In a welding positioner's head, this plate joins a flat neck to a round hub. Positions count from the turning axis. Behind it two upright neck plates, each 20 mm thick and 50 apart, reach from 45 mm below to 385 above the axis. In front, a tube of 324 mm outside diameter is welded on centrally. Inside the tube two ribs, 20 mm thick, 85 long and 286 high, are welded to it and to the plate, in line with the neck plates and centred on the axis. The work pulls down with 33.4 kN, 720 mm ahead of the plate's back, and twists with 8,474 N m. Eighteen M16 screws with 24 mm heads, on a 440 mm circle from the top in steps of 20°, lie 100 mm further forward and must be reached from behind. A 30 mm cable passes 85 mm above the axis, and a 15 and an 8 mm cable pass together 220 mm above it, all in rubber bushes. 60 a year.

A disc suits the hub and a tongue suits the neck, so the plate is both in one laser-cut piece of 25 mm S355. The neck plates end well above the tube's lower wall; from there on the ribs carry the load with the plate, which needn't bend alone. The disc is 350 mm across, which leaves 13 mm round the tube for its weld. The tongue is 120 mm wide and ends at 400 mm, 15 mm past the neck plates on each side and at the top.

The screws on the 440 mm circle limit both. The disc stays well inside them. The tongue passes between the two screws next to the top one, whose heads begin 63 mm from the centreline, with 3 mm to spare. The top screw would lie hidden behind the tongue, so a 48 mm hole there lets the screw and its key through; the same hole also takes the two thin cables in their bush. A second 48 mm hole, 85 mm above the axis, serves the thick cable. All cut edges, the holes included, are broken by 0.5 mm.

CAD program (OpenSCAD, mm):

```openscad
// Head plate, built flat: the turning axis is z, +y is up in the machine, and the back is on z = 0.

$fn = 360;
eps = 0.01;

EDGE_BREAK = 0.5;  // on the cut edges of plates that a hand meets

NECK_TO = 400;
// head plate
HEAD_T = 25;
HEAD_D = 350;
HEAD_TONGUE = 120;
TONGUE_R = 15;
INNER_CIRCLE = 440;
EXIT_D = 48;
SHOE_Z = 85;
EXITS = [[0, SHOE_Z], [0, INNER_CIRCLE / 2]];  // for the cables, in the head plate

// A flat plate from a convex outline, with both of its rims chamfered.
module broken_plate(t) {
    hull() {
        translate([0, 0, EDGE_BREAK])
            linear_extrude(t - 2 * EDGE_BREAK)
                children();
        linear_extrude(t)
            offset(delta = -EDGE_BREAK)
                children();
    }
}

// A through hole with both of its rims chamfered.
module broken_hole(d, t) {
    r = d / 2;
    translate([0, 0, -eps])
        cylinder(r = r, h = t + 2 * eps);
    translate([0, 0, -eps])
        cylinder(r1 = r + EDGE_BREAK + eps, r2 = r, h = EDGE_BREAK + eps);
    translate([0, 0, t - EDGE_BREAK])
        cylinder(r1 = r, r2 = r + EDGE_BREAK + eps, h = EDGE_BREAK + eps);
}

module tongue() {
    translate([-HEAD_TONGUE / 2 + TONGUE_R, TONGUE_R])
        offset(r = TONGUE_R)
            square([HEAD_TONGUE - 2 * TONGUE_R, NECK_TO - 2 * TONGUE_R]);
}

difference() {
    union() {
        broken_plate(HEAD_T) circle(d = HEAD_D);
        broken_plate(HEAD_T) tongue();
    }
    for (p = EXITS)
        translate(p) broken_hole(EXIT_D, HEAD_T);
}
```
